- Job: one long side of the raised rim round an air inlet on top of a robot's nose. The rim keeps standing water out and holds a filter mat.
- Stands on a flat steel plate 386 mm wide, whose edge it may reach but not pass.
- The mat inside the rim measures 336 × 190 mm and is 15 mm thick.
- Two shorter bars close the rectangle at its ends, at 90°.
- A lid slides off forward over the rim. Its magnets pass 28 mm above the plate.
- Loads: knocks and the odd hand; the plate supports the bar along its whole length.
- Outdoors, in rain and mud.
- 60 a year.

The mat sets the inside length at 336 mm and the plate sets the outside at 386 mm. That leaves 25 mm for the rim's width at each end. A 25 mm square tube fills it, and its height leaves 3 mm under the sliding magnets.

I use mild steel, as it welds to the plate and to the short bars. The wall is 2 mm: the bar lies on the plate all along, so it carries no bending worth a solid section.

Both ends are sawn at 45°, so the bar measures 386 mm outside and 336 mm inside. The mitres close the tube's ends against the neighbouring bars, and no open end is left to collect water. There are no holes, and the bar can be turned end for end, so both long sides are the same piece.

CAD program (CadQuery, mm):

```python
"""Hatch long bar.

It lies along z, which starts where its centre line meets that of a short bar. x points out of the rim, and the plate is at y = -12.5.
"""

from math import radians, tan
import cadquery as cq

TUBE_WALL = 2
HATCH = (386, 240)
HATCH_TUBE = 25
HATCH_MITRES = (-45, 45)


length = HATCH[0]
size = HATCH_TUBE
wall = TUBE_WALL
length = length - HATCH_TUBE
mitres = HATCH_MITRES

section = (
    cq.Sketch()
    .rect(size, size)
    .vertices()
    .fillet(wall)
    .reset()
    .rect(size - 2 * wall, size - 2 * wall, mode="s")
)
tube = cq.Workplane("XY").placeSketch(section).extrude(length + size, both=True)

low, high = (size * tan(radians(m)) for m in mitres)
ends = [(-size, -low), (size, low), (size, length + high), (-size, length - high)]
tube = tube.intersect(cq.Workplane("XZ").polyline(ends).close().extrude(size, both=True))

result = tube
```
